A battery and two shelves of electronics, 10 kg together, ride above the motors of a field rover. Two of these supports hold them up, one ahead of the middle and one behind.

Requirements, with heights from the tray floor and distances from the rover's middle:
- Stand on the aluminium floor between two ribs whose inner faces are at ±130 mm, and tie them together.
- Offer a flat top at 103 mm.
- On a line 93 mm from the middle, take M4 screws from above at ±45 mm (battery cradle) and carry posts with feet tapped M5 at ±105 mm.
- Reach out to 103 mm from the middle, where the rear support meets an upright panel. Inward, keep beyond 40 mm.
- Let power cables up to 7 mm thick pass through, about 35 mm up.
- Jolts of 3 g. The battery sits forward of the middle, so the front support takes up to 190 N.
- 20 pieces a year.

An upright web carries the weight and a flange gives the flat top, so one bend in 3 mm 5052-H32 makes the whole support. This alloy bends at an inside radius of 3 mm and can be welded to floor and ribs.

The web stands 77 mm from the middle and the flange reaches 26 mm outward, to the panel. The part is 259.8 mm long in a gap of 260 mm, so the ribs can close on it when they are welded.

The fixing holes lie 16 mm from the web's back: 5.4 mm for clinch nuts M4 and 5 mm for M5 studs. They are drilled after bending. Even if one of the four points took all 190 N, on a lever of 14.5 mm and with 40 mm of flange working, the flange would bend at 46 MPa.

Three slots of 56 x 30 mm, centred 35 mm up, pass the cables and save weight.

The model, in CadQuery:

```python
"""Cross rib. The web's back is on x = 0, 77 mm from the rover's middle, with the flange outward, toward +x; z = 0 is the top of the tray floor."""

import cadquery as cq

TRAY_Z = 125
TRAY_T = 3
THICK_T = 8
CROSS_PLAY = 0.2
RIB_X = 134
CROSS_Y, CROSS_FLANGE, CROSS_HOLE_Y, CROSS_TOP = 77, 26, 93, 231  # CROSS_TOP, like TRAY_Z, is a height from the ground
CROSS_WINDOWS, CROSS_WINDOW, CROSS_WINDOW_Z = (-80, 0, 80), (56, 30), 35
FLOOR_TOP = TRAY_Z + TRAY_T
CROSS_W, CROSS_H = 2 * RIB_X - THICK_T - CROSS_PLAY, CROSS_TOP - FLOOR_TOP
CRADLE_SCREW_X = 45
SHELF_POST_X = 105
CLINCH = {3: (4.2, 6.3, 1.5), 4: (5.4, 7.9, 2)}  # shank, body, height


def folded(flange, height, t):
    """Section in XZ of sheet bent at a radius of one thickness; flange and height are its outside sizes."""
    return (
        cq.Workplane("XZ")
        .lineTo(0, height - 2 * t)
        .tangentArcPoint((2 * t, 2 * t))
        .lineTo(flange, height)
        .lineTo(flange, height - t)
        .lineTo(2 * t, height - t)
        .tangentArcPoint((-t, -t))
        .lineTo(t, 0)
        .close()
    )


rib = folded(CROSS_FLANGE, CROSS_H, TRAY_T).extrude(CROSS_W / 2, both=True)
windows = (
    cq.Workplane("YZ")
    .pushPoints([(y, CROSS_WINDOW_Z) for y in CROSS_WINDOWS])
    .slot2D(*CROSS_WINDOW)
    .extrude(TRAY_T)
)
rib = rib.cut(windows)
for y, d in ((CRADLE_SCREW_X, CLINCH[4][0]), (SHELF_POST_X, 5)):
    rib = (
        rib.faces(">Z")
        .workplane(origin=(0, 0, CROSS_H))
        .pushPoints([(CROSS_HOLE_Y - CROSS_Y, s * y) for s in (-1, 1)])
        .hole(d, TRAY_T)
    )

result = rib
```
